This gear swings the blade of a light shutter through 33° at up to 360°/s. Take the pivot's axis and the bracket's face as datum.

The pivot is a 4.96 mm steel journal, 11.6 mm long from the bracket to its head. The motor's pinion has 18 teeth, module 0.8, 20°; it lies 16.8 mm from the pivot and covers z = 5.5 to 11.5. The motor gives 0.018 N m. The blade is 1 mm brass sheet with an 8 mm hole; it must sit at z = 0.6 to 1.6, turn with the gear without play, and not rub on the bracket. The blade's return spring, 4 mm in diameter, runs beside the gear with its axis at z = 4.6; it passes 14 mm from the pivot's axis with the blade shut and 11.8 mm with it open, and the gear must clear it. Indoors, no oil near the optics. 80 a year.

Centre distance and pinion give 2 × 16.8/0.8 − 18 = 24 teeth. The tooth force is only 18/7.2 = 2.5 N, so strength is no issue; what matters is that gear and blade join well and run dry. Brass C360 does both: it solders to the brass blade and slides on a steel journal.

The blank is turned and the teeth hobbed from z = 5.5 to 11.5. Below them a 12 mm hub reaches down to a shoulder at 1.6, which squares the blade. A 7.9 mm spigot passes through the blade's hole and ends at z = 0.1, half a millimetre beyond the sheet, so the gear's own end runs on the bracket.

The bore is 5 mm. The length of 11.4 leaves 0.2 mm of end play under the pivot's head.

The blank has a 1 mm x 45° chamfer at the teeth's lower ends. Square ends would catch the return spring in the last few degrees of opening: their tips, at radius 10.4 and z = 5.5, would come within √(1.4² + 0.9²) = 1.7 mm of its axis, 0.3 mm less than its radius. The chamfer passes (2.4 + 0.9)/√2 = 2.3 mm from that axis, which leaves 0.3 mm of air to the spring.

The part in CadQuery (millimetres):

```python
"""Shutter gear."""

import math
import cadquery as cq


def polar(radius, angle):
    return radius * math.cos(math.radians(angle)), radius * math.sin(math.radians(angle))


MODULE = 0.8
BACKLASH = 0.06
GEAR_WIDTH = 6
MOTOR_STANDOFF = 14.5  # from a pinion's end to its motor's face
SHUTTER_TEETH = 24
TOOTH_CHAMFER = 1  # at the teeth's lower ends, which pass close to the return spring
SHUTTER_WALL = 3
SHUTTER_GEAR_Z = MOTOR_STANDOFF - SHUTTER_WALL


def gear_outline(teeth, z):
    """An outline of involute teeth of 20 degrees at height z; a tooth is centred on +x."""
    pitch, pressure = MODULE * teeth / 2, math.radians(20)
    base, root, tip = pitch * math.cos(pressure), pitch - 1.25 * MODULE, pitch + MODULE
    start = max(root, base)

    def flank(r, side, k):
        angle = math.acos(min(base / r, 1))
        half = (math.pi * MODULE / 2 - BACKLASH) / (2 * pitch) - math.tan(angle) + angle + math.tan(pressure) - pressure
        return polar(r, 360 * k / teeth + side * math.degrees(half))

    outline = cq.Workplane("XY", origin=(0, 0, z)).moveTo(*flank(start, -1, 0))
    for k in range(teeth):
        outline = (
            outline.threePointArc(flank(pitch, -1, k), flank(tip, -1, k))
            .threePointArc(polar(tip, 360 * k / teeth), flank(tip, 1, k))
            .threePointArc(flank(pitch, 1, k), flank(start, 1, k))
        )
        if start > root:
            outline = outline.lineTo(*flank(root, 1, k)).lineTo(*flank(root, -1, k + 1))
        if k < teeth - 1:
            outline = outline.lineTo(*flank(start, -1, k + 1))
    return outline.close()


BLADE_Z = (0.6, 1.6)  # the blade's two faces: close to the light's hole in the bracket, before the beam spreads


def make_shutter_gear():
    low = SHUTTER_GEAR_Z - GEAR_WIDTH
    outside = MODULE * (SHUTTER_TEETH / 2 + 1)
    hub = (
        cq.Workplane("XY", origin=(0, 0, 0.1))
        .circle(3.95)
        .extrude(BLADE_Z[1] - 0.1)
        .faces(">Z")
        .workplane()
        .circle(6)
        .extrude(low - BLADE_Z[1])
    )
    chamfer = (
        cq.Workplane("XZ")
        .polyline([
            (outside - TOOTH_CHAMFER - 0.5, low - 0.5),
            (outside + 0.5, low - 0.5),
            (outside + 0.5, low + TOOTH_CHAMFER + 0.5),
        ])
        .close()
        .revolve(360, (0, 0, 0), (0, 1, 0))
    )
    bore = cq.Workplane("XY").circle(2.5).extrude(SHUTTER_GEAR_Z + 1)
    teeth = gear_outline(SHUTTER_TEETH, low).extrude(GEAR_WIDTH)
    return teeth.cut(chamfer).union(hub).cut(bore)


result = make_shutter_gear()
```
